The power transistors on a robot joint's circuit board give off 3.5 W, which has to reach the motor's rear plate. That plate is zero height and the joint axis zero radius. The board's underside is at 22 mm, with an insulating pad of 3 W/mK below it that works at 1.2 mm thickness. In between stands a brake of 34 mm radius, 9 mm high, with screw heads up to 12 mm. Above 15 mm an encoder hub of 24 mm radius turns. The housing wall is at 51.5 mm radius. Key ways of 4.5 mm run past at 49.5 mm radius, 15° to either side. The plate is aluminium, 7 mm thick at 45 mm radius, and may be tapped. Allow a rise of 10 K over pad and part. The joint is closed, and 9,000 are needed a year.

The heat must pass beside the brake and then reach over it, so the block is an L in section. Its foot runs from 34.4 to 49 mm radius, 0.4 mm clear of the brake. Its head is 7 mm thick and reaches in to 27 mm, above the brake's screws and 3 mm from the encoder hub.

At 21 mm wide it just leaves both key ways open. The height of 20.8 mm leaves 1.2 mm for the pad.

I use 6063, which conducts about 200 W/mK. The foot's section is about 288 mm² beside the screw holes, so it costs 3.5 × 0.0208 / (200 × 0.000288) = 1.3 K. The pad, on about 405 mm², costs 3.5 K. That leaves room for the joint at the foot.

Bar is sawn to length, then the step is milled. Two M3 × 20 sit in counterbores, their heads 2.8 mm below the pad's face.

The part in CadQuery (millimetres):

```python
"""Large heat bridge."""

import cadquery as cq

SCREW_CLEAR, SCREW_SINK = 3.4, 6  # M3
POST_HEIGHT = 22
BRIDGE_LENGTH = 21
BRIDGE_R = (27, 34.4, 49)
BRIDGE_HEAD = 7
BRIDGE_SCREW_PCD = 12
BRIDGE_SCREW_R = 45
BRIDGE_SEAT = 15
PAD_GAP = 1.2
BRIDGE_HEIGHT = POST_HEIGHT - PAD_GAP


def bridge_section():
    """Its foot stands beside the brake, and its head reaches over it."""
    head, foot, back = BRIDGE_R
    return [(foot, 0), (back, 0), (back, BRIDGE_HEIGHT), (head, BRIDGE_HEIGHT), (head, BRIDGE_HEIGHT - BRIDGE_HEAD), (foot, BRIDGE_HEIGHT - BRIDGE_HEAD)]


bridge = (
    cq.Workplane("XZ")
    .polyline(bridge_section())
    .close()
    .extrude(BRIDGE_LENGTH / 2, both=True)
    .copyWorkplane(cq.Workplane("XY", origin=(BRIDGE_SCREW_R, 0, BRIDGE_HEIGHT)))
    .pushPoints([(0, BRIDGE_SCREW_PCD / 2), (0, -BRIDGE_SCREW_PCD / 2)])
    .cboreHole(SCREW_CLEAR, SCREW_SINK, BRIDGE_HEIGHT - BRIDGE_SEAT)
)

result = bridge
```
